A keyless drill chuck closes when this screw pushes three jaws forward, and opens when it pulls them back. Take the back of its head as zero, forward positive.

- Nut: Tr10 x 2 left-hand, 17.5 mm long with its front end countersunk 1.5 mm deep to 11 mm diameter, ending at zero when the chuck is open. The machine's arbor socket begins 29 mm behind zero in that position.
- Stroke: 19.5 mm forward.
- Chamber round the head: 26.4 mm bore, 28 mm long from zero when open. Its last 4 mm narrow at 20° a side, and its floor ends the stroke.
- Jaws at 120°, sliding radially against the head. Each heel has a hook 5.2 mm wide and 1.8 mm thick, on a neck 3.2 mm wide and 2.6 mm long.
- The jaws' inner edges move between 1.3 and 8.4 mm from the axis.
- Worst load: 17.7 kN of thrust, shared by three jaws that bear outside 8 mm radius, with 14 N·m of torque.

Make 10,000 a year.

Thrust and torque both pass through a narrow neck, so the spindle needs a strong steel that is still tough: 42CrMo4, turned and threaded, slotted, then hardened and tempered to about 45 HRC.

The screw is 29 mm long. Its tail stays out of the arbor's socket when open, and 9.5 mm remains in the nut when closed. Less the nut's 1.5 mm countersink and the tail's 1.3 mm chamfer, 6.7 mm of that is full thread. The 7.4 mm neck sees 17.7 kN / 43 mm² = 412 MPa before torsion and notch effect, so it joins the head with a 1.6 mm radius.

Chamber and stroke leave 8.5 mm for the head. Its T-slots have a 3.6 mm throat and an 8 x 2 mm undercut with half-round ends, which avoids sharp corners beside the hooks. That leaves a 4.5 mm floor. Taken as a plate held at 5.3 mm radius, each 120° sector sees 5.9 kN × 5.1 mm / 37.5 mm³ = 800 MPa. This is close to the fatigue limit and must be tested.

CAD program (build123d, mm):

```python
"""Spindle."""

from math import ceil, radians, tan
from build123d import *

EDGE = 0.5  # chamfer of edges
CONE_ANGLE = 20  # a side
SLOPE = tan(radians(CONE_ANGLE))
SOCKET_END_Z = 31.5
BODY_END_Z = 60.5
SCREW_D, SCREW_PITCH, SCREW_ANGLE = 10, 2, 30  # Tr10 x 2 left-hand, ISO 2904
SCREW_ROOT_D = 7.5
GROOVE_W, BACKLASH = 0.6, 0.1  # at the root; the spindle's groove is wider by the backlash
SCREW_L = BODY_END_Z - SOCKET_END_Z  # the tail never enters the arbor's socket
SCREW_NECK_D, SCREW_NECK_W, SCREW_NECK_R = 7.4, 3, 1.6
HEAD_D, HEAD_L = 25.7, 8.5
BEVEL_L = 4  # the head narrows at its front as its chamber does
FLOOR = 4.5  # under the T-slots
TEE_W, TEE_H, THROAT_W = 8, 2, 3.6  # the undercut has half-round roots, against cracks beside the jaws' heels
RECESS_D = 8
JAWS = 3


def corner(section, r, z):
    return section.vertices().sort_by_distance((r, z))[0]


def thread_turn(root_d, open_d, width):
    """One left-hand turn of the trapezoidal groove, which is so wide at its root."""
    wide = width + abs(open_d - root_d) * tan(radians(SCREW_ANGLE / 2))
    with BuildPart() as turn:
        with BuildSketch(Plane.XZ):
            Polygon((root_d / 2, -width / 2), (open_d / 2, -wide / 2), (open_d / 2, wide / 2), (root_d / 2, width / 2), align=None)
        with BuildLine():
            Helix(SCREW_PITCH, SCREW_PITCH, root_d / 2, lefthand=True)
        sweep(is_frenet=True)
    return turn.part


lead = (SCREW_D - SCREW_NECK_D) / 2
turn = thread_turn(SCREW_ROOT_D, SCREW_D + EDGE, GROOVE_W + BACKLASH)
with BuildPart() as spindle:
    with BuildSketch(Plane.XZ) as section:
        Polygon(
            (0, -SCREW_L), (SCREW_NECK_D / 2, -SCREW_L), (SCREW_D / 2, lead - SCREW_L), (SCREW_D / 2, -SCREW_NECK_W - lead),
            (SCREW_NECK_D / 2, -SCREW_NECK_W), (SCREW_NECK_D / 2, 0), (HEAD_D / 2 - EDGE, 0), (HEAD_D / 2, EDGE),
            (HEAD_D / 2, HEAD_L - BEVEL_L), (HEAD_D / 2 - BEVEL_L * SLOPE, HEAD_L), (RECESS_D / 2, HEAD_L), (RECESS_D / 2, FLOOR), (0, FLOOR),
            align=None,
        )
        fillet(corner(section, SCREW_NECK_D / 2, 0), SCREW_NECK_R)
    revolve(axis=Axis.Z)
    for k in range(2, ceil(SCREW_L / SCREW_PITCH) + 1):
        add(Pos(0, 0, -k * SCREW_PITCH) * turn, mode=Mode.SUBTRACT, clean=False)
    with BuildSketch(*[Plane.YZ.rotated((0, 0, k * 360 / JAWS)) for k in range(JAWS)]), Locations((0, FLOOR + TEE_H / 2)):
        SlotOverall(TEE_W, TEE_H)
    extrude(amount=HEAD_D, mode=Mode.SUBTRACT)
    with PolarLocations(0, JAWS), Locations((0, 0, FLOOR)):
        Box(HEAD_D, THROAT_W, HEAD_L, align=(Align.MIN, Align.CENTER, Align.MIN), mode=Mode.SUBTRACT)

result = spindle.part
```
